This spring is the whole power supply of a small walking toy, and it is on show. It should give at least 40 N mm after six turns of the arbor and then lie solid, so the user feels the end.

From the arbor's axis, x rearward, y up, seen from the key side:
- Hub: 9.0 mm in diameter, with a 1.0 mm slot starting 1.1 mm from the axis, and a horn beside its mouth rounded to 0.8 mm. It winds clockwise.
- Outer anchor: a steel hook, 2.8 mm wide and 0.6 mm thick, at (-17.4, -4.8), just inside a wall that leans 23° forward. The spring must stay on it when run down.
- Below, a guard of 12.55 mm radius about (-1.57, 4.30). Above, open air.
- Side room: 5.4 mm between plate and hub flange.

In the safety test the solid spring takes 534 N mm. Dry indoor use; 30,000 a year.

Side room of 5.4 mm allows strip 5 mm wide. At 0.2 mm thick and about 500 mm long it gives 8 N mm a turn, so 48 N mm after six. The coils then fill the hub to about 7.2 mm radius and lie solid.

The bending stress is 48 / (5 x 0.2² / 6) = 1,440 MPa. That calls for stainless 301 in its hardest power-spring temper. It needs no plating and can stay in view.

The inner end is a straight tail in the slot and a 0.9 mm hook round the horn. Free, the coils lie at a pitch of 0.52 mm under the arbor, clear of the guard, and rise into ovals above, where there is room.

The outer end turns down along the wall and has a 3.2 mm eye, which swings on the anchor instead of bending there. With a lead formed exactly to its place, nothing would press the run-down end outward, and the eye could slip off the hook. So the lead is formed 20° more open, and drawn that way: free, the eye stands 4.1 mm farther out than on the anchor, and 4.3 mm higher along the wall. Hooked on, the end springs outward and stays on; the slack coils give a little, and may lean on the guard until they are wound. In the test the strip pulls 534 / 7.2 = 74 N, or 206 MPa across the 1.8 mm left beside the eye.

The part in FreeCAD (millimetres):

```python
"""Mainspring."""

from math import asin, atan2, cos, degrees, radians, sin, sqrt, tan

import FreeCAD as App
import Part
from FreeCAD import Vector


def polar(length, angle, start=(0, 0)):
    return (start[0] + length * cos(radians(angle)), start[1] + length * sin(radians(angle)))


def turned(point, angle):
    return polar(point[1], angle + 90, polar(point[0], angle))


SQUARE = 2.2
SHEET, BEND_R = 0.6, 0.4
BEND_OUT = BEND_R + SHEET
WALL_LEAN = 23
FRONT_WALL = 19.2
ANCHOR_SLOT = 2.8
ANCHOR_SILL = 1.2
CLAW_TURNS = (80, 100)
STRIP = 0.2
STRIP_WIDTH = 5.0
HUB_D = 9.0
HUB_SLOT = 1.0
HOOK_R = 0.9
COIL_RADII = (7.8, 9.3, 10.5, 11.1, 11.7, 12.3)  # of the coils' lower halves, from the inside out
COIL_STRETCH = (0, 0, 0.6, 2.3, 3.2, 3.4)
COIL_STEP = 0.52  # pitch of the coils under the arbor
COIL_LEAN, OVAL_AXIS = 20, 60
LEAD_STRETCH, LEAD_START = 4.2, 110  # the last coil leaves for the hook
LEAD_PRELOAD = 20  # degrees that the lead is formed more open, so that it springs outward and stays on the hook; 0 draws it hooked on
END_OFF_WALL, END_START, END_R = 0.7, 5.0, 6  # the straight end lies inside the front wall
SPRING_EYE_D, SPRING_TAIL = 3.2, 1.5


def walk(start, heading, path):
    """Start point and heading of each stretch of a path of straights and arcs, and its end."""
    stops = [(start, heading)]
    for size, turn in path:
        if turn:
            hand = 90 if turn > 0 else -90
            start = polar(size, heading + turn - hand, polar(size, heading + hand, start))
        else:
            start = polar(size, heading, start)
        heading += turn
        stops.append((start, heading))
    return stops


def path_edges(start, heading, path):
    edges = []
    stops = walk(start, heading, path)
    for (at, way), (end, _), (size, turn) in zip(stops, stops[1:], path):
        if turn:
            middle = walk(at, way, [(size, turn / 2)])[-1][0]
            edges.append(Part.Arc(Vector(*at), Vector(*middle), Vector(*end)).toShape())
        else:
            edges.append(Part.LineSegment(Vector(*at), Vector(*end)).toShape())
    return edges


def strip_outline(start, heading, path, thickness):
    """A bent strip, edge on, from its centre line."""
    stops = walk(start, heading, path)
    right, left = [
        path_edges(polar(side, heading - 90, start), heading, [(size + side * ((turn > 0) - (turn < 0)), turn) for size, turn in path])
        for side in (thickness / 2, -thickness / 2)
    ]
    start_cap, end_cap = [
        Part.LineSegment(Vector(*polar(thickness / 2, way + 90, at)), Vector(*polar(thickness / 2, way - 90, at))).toShape()
        for at, way in (stops[0], stops[-1])
    ]
    return Part.Face(Part.Wire(right + [end_cap] + left[::-1] + [start_cap]))


WRAP_R = (HUB_D + STRIP) / 2
COILS = [(polar(r - WRAP_R - k * COIL_STEP, 90 + COIL_LEAN), r) for k, r in enumerate((WRAP_R, *COIL_RADII))]


def on_front(along, out=FRONT_WALL):
    """A point by its distance up the front wall and out from the arbor."""
    return turned((-out, along), WALL_LEAN)


FRONT_SIDE = 180 + WALL_LEAN
TAIL_X = -(HUB_SLOT - STRIP) / 2
HOOK_TURN = 90 + degrees(asin((HOOK_R - TAIL_X) / (WRAP_R - HOOK_R)))
HOOK_CENTRE = polar(WRAP_R - HOOK_R, HOOK_TURN)
TAIL_START = (TAIL_X, SQUARE / 2 + STRIP / 2)
END_OUT = FRONT_WALL - SHEET - END_OFF_WALL
CLAW_SLOPE = radians(90 - CLAW_TURNS[0])
CLAW_UNDERSIDE = ANCHOR_SILL + BEND_R * cos(CLAW_SLOPE) + (FRONT_WALL - BEND_OUT + BEND_R * sin(CLAW_SLOPE) - END_OUT + STRIP / 2) * tan(CLAW_SLOPE)
EYE_ALONG = CLAW_UNDERSIDE + sqrt(SPRING_EYE_D ** 2 - ANCHOR_SLOT ** 2) / 2 - STRIP * tan(CLAW_SLOPE)
EYE_FROM_END = SPRING_EYE_D / 2 + SPRING_TAIL


def spring_path():
    """The strip's centre line from the hub outward: (radius, degrees) for an arc, (length, 0) for a straight."""
    path = [(HOOK_CENTRE[1] - TAIL_START[1], 0), (HOOK_R, HOOK_TURN), (WRAP_R, 270 + OVAL_AXIS - HOOK_TURN)]
    for (inner_at, inner), (outer_at, outer), stretch in zip(COILS, COILS[1:], COIL_STRETCH):
        along, across = turned((outer_at[0] - inner_at[0], outer_at[1] - inner_at[1]), -OVAL_AXIS)
        path += [step for step in ((stretch + along, 0), ((inner + outer + across) / 2, 180), (stretch, 0), (outer, 180)) if step[0]]
    path += [(LEAD_STRETCH, 0), (COIL_RADII[-1], 90 + LEAD_START - OVAL_AXIS)]
    # one wide arc leads down toward the anchor, and a short one turns the end along the wall
    start, inward = Vector(*walk(TAIL_START, 90, path)[-1][0]), Vector(*polar(-1, LEAD_START))
    chord = Vector(*on_front(END_START, END_OUT - END_R)) - start
    radius = (chord.Length ** 2 - END_R ** 2) / (2 * (inward.dot(chord) - END_R))
    meet = chord - inward * radius
    knee = degrees(atan2(meet.y, meet.x)) % 360
    fitted = knee - LEAD_START
    free = fitted - LEAD_PRELOAD  # the same length of strip, bent less
    return path + [(radius * fitted / free, free), (END_R, FRONT_SIDE - knee), (END_START - EYE_ALONG + EYE_FROM_END, 0)]


# the eye goes out with the open lead
TIP, TIP_WAY = walk(TAIL_START, 90, spring_path())[-1]
SPRING_END = polar(-EYE_FROM_END, TIP_WAY, TIP)

spring = strip_outline(TAIL_START, 90, spring_path(), STRIP).extrude(Vector(0, 0, STRIP_WIDTH))
across_strip = Vector(*polar(1, TIP_WAY - 90))
eye = Part.makeCylinder(SPRING_EYE_D / 2, 2 * STRIP, Vector(*SPRING_END, STRIP_WIDTH / 2) - across_strip * STRIP, across_strip)
spring = spring.cut(eye)

result = spring
Part.show(result)
```
